A folding drone's arm should click into place open and folded, and take at least 0.03 N m to leave either position. Its knuckle is 9.3 mm across and turns on a fixed vertical axis, with two upright grooves of 1.24 mm radius whose bottoms lie 4.16 mm from that axis; the catch is held by two fixed posts beside it, inner faces 20.4 mm apart and outer faces 25.6 mm apart, with a bearing face 6.2 mm from the axis, and has 6.4 mm of height. The arm is lowered onto its axis past the catch at assembly, and the catch then stays under some load for years; 400,000 a year.

A flat beam across the two posts is the whole spring: 23 x 6.2 x 1.25 mm, moulded in acetal, which springs well and slides on a plastic knuckle without grease.

In the middle stands a nose of 1.2 mm radius, just under the groove's. On the knuckle's rim it is pushed back about 0.75 mm. With 20.4 mm between supports and a modulus of 2.7 GPa the beam gives 15 N/mm, so that is about 12 N, at a strain of 6 x 0.75 x 1.25 / 20.4² = 1.4 %. I estimate 0.045 N m to leave a groove; to be measured.

In the groove it stays bent by about a quarter of a millimetre, so the arm doesn't rattle. Acetal creeps, so some of that preload will fade. If half of it goes, the push 0.2 mm up the groove's side, about where the torque peaks, drops from 15 x 0.46 = 7 N to 15 x 0.33 = 5 N, and 0.045 N m becomes about 0.032: hardly more than the 0.03 needed. So the torque must also be measured on leaves that have long stood in the groove. If they fall short, a thickness of 1.35 mm makes the beam a quarter stiffer.

The nose's upper and lower ends slope, which lets the knuckle push it aside as the arm comes down with a groove facing the nose. The arm must go on that way: the nose's blunt end stands 4.5 mm from the axis, and the plain rim, at 4.65 mm, would land on it.

The part in FreeCAD (millimetres):

```python
"""Detent leaf. Lies along x, with its nose up; the nose's sloping ends let the knuckle slide past it"""

import FreeCAD as App
import Part
from FreeCAD import Vector

LEAF_LENGTH, LEAF_H, LEAF_T, LEAF_NOSE, LEAF_GAP = 23, 6.2, 1.25, 1.2, 0.3
DETENT, LEAF_PRELOAD = 0.4, 0.35  # 0.045 N m to leave a groove


def spin(corners, z):
    """Revolves a half section (radius, y) half a turn, over the top of an axis along y at height z."""
    points = [Vector(r, y, z) for r, y in corners]
    face = Part.Face(Part.makePolygon(points + points[:1]))
    return face.revolve(Vector(0, 0, z), Vector(0, -1, 0), 180)


nose, end = LEAF_T / 2 + LEAF_GAP + DETENT + LEAF_PRELOAD - LEAF_NOSE, LEAF_H / 2
leaf = Part.makeBox(LEAF_LENGTH, LEAF_H, LEAF_T, Vector(-LEAF_LENGTH / 2, -LEAF_H / 2, -LEAF_T / 2))
leaf = leaf.fuse(spin([(0, -end), (LEAF_NOSE - 0.6, -end), (LEAF_NOSE, 0.8 - end), (LEAF_NOSE, end - 0.8), (LEAF_NOSE - 0.6, end), (0, end)], nose))

result = leaf.removeSplitter()
Part.show(result)
```
